A teaching robot needs a top platform on which users bolt sensors, arms and a load of up to 5 kg (49 N), with M3 screws in places nobody can foresee, and with cables coming up from inside. It rests on two level flanges whose flat tops run from 57 to 65 mm either side of the centreline (from 51 mm near the screws, and only from 61 mm in 9 mm long notches, 32 mm before and behind the middle, which leave room for nuts), and is held by four M3 screws 58 mm to each side and 64 mm before and behind the middle; moving tracks pass 75 mm from the centreline, just below its level. The robot works indoors, and 2,000 platforms are made a year.

A flat plate is enough, since the flanges already stiffen its sides: 2 mm 5052-H32, laser cut, no bends. At 132 x 152 mm with R3 corners it covers both flanges and stays 9 mm inside the tracks.

Unknown hardware calls for a mix of fixings. There are 3.4 mm holes in four mirrored groups, and 3.2 mm slots running both across and along, so that M3 screws can slide to fit. Two windows, 40 x 22 and 27 x 14 mm, let cables and bodies pass. Left square from the laser, their edges and the outline can cut cables and fingers, so they are deburred and broken by 0.3 mm on both faces. The slots and holes, too narrow for a finger, are only deburred, and keep their full seat under a screw head.

The openings cost strength, so I check the worst line, near the centreline, where about 80 of 152 mm remain. With 49 N at mid-span over 116 mm, the moment is 1,420 N mm and the stress 1,420 / (80 x 2² / 6) = 27 MPa. Yield is near 190.

The part in build123d (millimetres):

```python
"""Deck. The nose points to -y; the deck's middle lies at y = 52, and its underside on z = 0."""

from build123d import *

SHEET = 2
M3_HOLE = 3.4
DECK_W, DECK_Y, DECK_R = 132, (-24, 128), 3
DECK_SCREWS = [(x, y) for x in (58, -58) for y in (-12, 116)]
DECK_MID_Y = sum(DECK_Y) / 2
SERVO_WINDOW = (0, 40, 40, 22)  # x, y, width, length
SERVO_NOTCH = (45, 8)
CABLE_WINDOW = (7, 90, 27, 14)
DECK_CROSS_SLOTS = [(-24.5, -19, 41), (24.5, -19, 41), (4, -3, 30), (-4, 57, 80), (-31, 72, 20), (-4, 103, 80)]  # x, y, length; the last keeps a web from the holes
DECK_LONG_SLOTS = [(-18.5, 17), (1, 17), (28, 17), (41, 58.5), (32, 71), (0, 71), (-15, 71), (-19.5, 91)]
DECK_SLOT_L, DECK_SLOT_W = 13, 3.2
BRACKET_HOLES = [(57.5, 32), (53, 39.5), (53, 55.5), (34.5, 32.5), (39, 40), (39, 56.5), (34, 63.5)]  # in each quarter, from the middle
DECK_HOLES = [(45.5, 30), (-29, 26), (-14, -9), (15.5, 5.5)]
EDGE_BREAK = 0.3
FINGER_W = 10  # openings wider than this take fingers and cables, and have their edges broken like the outline


def holes(places, d):
    with BuildSketch() as circles:
        with Locations(*places):
            Circle(d / 2)
    return circles.sketch


def deck_sketch():
    with BuildSketch() as deck:
        with Locations((0, DECK_MID_Y)):
            RectangleRounded(DECK_W, DECK_Y[1] - DECK_Y[0], DECK_R)
        with Locations(SERVO_WINDOW[:2]):
            RectangleRounded(*SERVO_WINDOW[2:], 3, mode=Mode.SUBTRACT)
            RectangleRounded(*SERVO_NOTCH, 1.5, mode=Mode.SUBTRACT)
        with Locations(CABLE_WINDOW[:2]):
            RectangleRounded(*CABLE_WINDOW[2:], 3, mode=Mode.SUBTRACT)
        for x, y, length in DECK_CROSS_SLOTS:
            with Locations((x, y)):
                SlotOverall(length, DECK_SLOT_W, mode=Mode.SUBTRACT)
        with Locations(*DECK_LONG_SLOTS):
            SlotOverall(DECK_SLOT_L, DECK_SLOT_W, rotation=90, mode=Mode.SUBTRACT)
        brackets = [(i * x, DECK_MID_Y + j * y) for x, y in BRACKET_HOLES for i in (-1, 1) for j in (-1, 1)]
        add(holes(DECK_SCREWS + DECK_HOLES + brackets, M3_HOLE), mode=Mode.SUBTRACT)
    return deck.sketch


with BuildPart() as deck:
    extrude(deck_sketch(), SHEET, dir=(0, 0, 1))
    rims = [wire for face in deck.faces().filter_by(Plane.XY) for wire in face.wires()]
    wide = [wire for wire in rims if min(wire.bounding_box().size.X, wire.bounding_box().size.Y) > FINGER_W]
    chamfer([edge for wire in wide for edge in wire.edges()], EDGE_BREAK)

result = deck.part
```
